Small thruster motors on an underwater vehicle run full of mineral oil, and a flexible wall has to keep that oil at sea pressure down to 500 m. There are six motors a vehicle, so sixty walls a year.

The motor's flat end face is the datum. Its oil chamber is 46 mm in bore, with a seat 54.4 mm across and 1.6 mm deep round the mouth. A vented cap is screwed flat onto the face and clamps your piece in that seat. Inside, the cap is 46 mm wide as far as 10.8 mm from the face, then tapers to 23 mm at 20 mm. Beyond it is the sea.

Each motor holds about 0.1 L of oil, which shrinks by some 3 % from a warm deck to the cold bottom. We fill it until your piece is stretched outward, so that the oil stays slightly above sea pressure.

Three per cent of 0.1 L is 3 mL. A flat disc would bow less than 4 mm for that, but would have to stretch far if the motor also lost oil, so I mould a shallow cup that bulges into the cap. It holds about 14 mL as moulded, and can fold to give them up if oil leaks out. Only stretch keeps the oil above sea pressure, though, and folding doesn't. So fill the motor at the warm deck's temperature, with 3.5 mL more than it holds with the cup unstretched. If the floor alone gives, its middle bows out 7 mm, and on the cold bottom 0.5 mL of that surplus is left.

NBR stands both oil and sea water. Sixty a year suit a small compression mould. The cup's inner sides lean 18 degrees, so it comes off the core easily.

The rim is 53 mm across and 2 mm thick. In the 1.6 mm seat the cap squeezes it by 0.4 mm, a fifth, which seals without an O-ring. It overlaps the chamber's edge by 3.5 mm all round.

The floor is 1.2 mm thick and the sides are 1.3 to 1.6, thin enough to follow a small pressure difference. Unstretched, the floor stands 12 mm out from the motor's face, and its middle has 8 mm to go before it meets the cap. Rounded corners keep the folds from starting a crack.

The part in OpenSCAD (millimetres):

```openscad
// Tunnel motor bladder. The motor's end face lies at z = -116, and the cup bulges from it toward -z.

$fn = 96;

spigot = 14;
winding = 6;
stack = 40;
chamber = 46;
body = 30;
dome = 24;

length = 2 * (spigot + 3 + winding) + stack;
back = -length - body;

BLADDER_T = 2;
BLADDER_SEAT = 1.6;

function unit(v) = v / norm(v);

// The points of the arc that rounds corner p between its neighbours a and b.
function rounding(a, p, b, r) =
    let (
        u = unit(a - p),
        v = unit(b - p),
        half = acos(u * v) / 2,
        centre = p + unit(u + v) * r / sin(half),
        from = p + u * r / tan(half) - centre,
        start = atan2(from[1], from[0]),
        sweep = sign(cross(-u, v)) * (180 - 2 * half),
        steps = ceil(abs(sweep) * $fn / 360)
    )
    [for (i = [0:steps]) centre + r * [cos(start + sweep * i / steps), sin(start + sweep * i / steps)]];

// A closed outline. A third number rounds its corner.
module outline(corners) {
    n = len(corners);
    xy = [for (c = corners) [c[0], c[1]]];
    polygon([
        for (i = [0:n - 1])
            each len(corners[i]) > 2
                ? rounding(xy[(i + n - 1) % n], xy[i], xy[(i + 1) % n], corners[i][2])
                : [xy[i]]
    ]);
}

// Revolves an outline of (diameter, z) about z.
module turned(corners) {
    rotate_extrude()
        outline([for (c = corners) len(c) > 2 ? [c[0] / 2, c[1], c[2]] : [c[0] / 2, c[1]]]);
}

module bladder() {
    rim = back + BLADDER_SEAT;
    mouth = chamber - 2;
    tip = back - dome / 2;
    turned([
        [chamber + 7, rim],
        [chamber + 7, rim - BLADDER_T],
        [mouth, rim - BLADDER_T, 0.8],
        [mouth - 8, tip, 5],
        [0, tip],
        [0, tip + 1.2],
        [mouth - 10, tip + 1.2, 3.8],
        [mouth - 2, rim, 2]
    ]);
}

bladder();
```
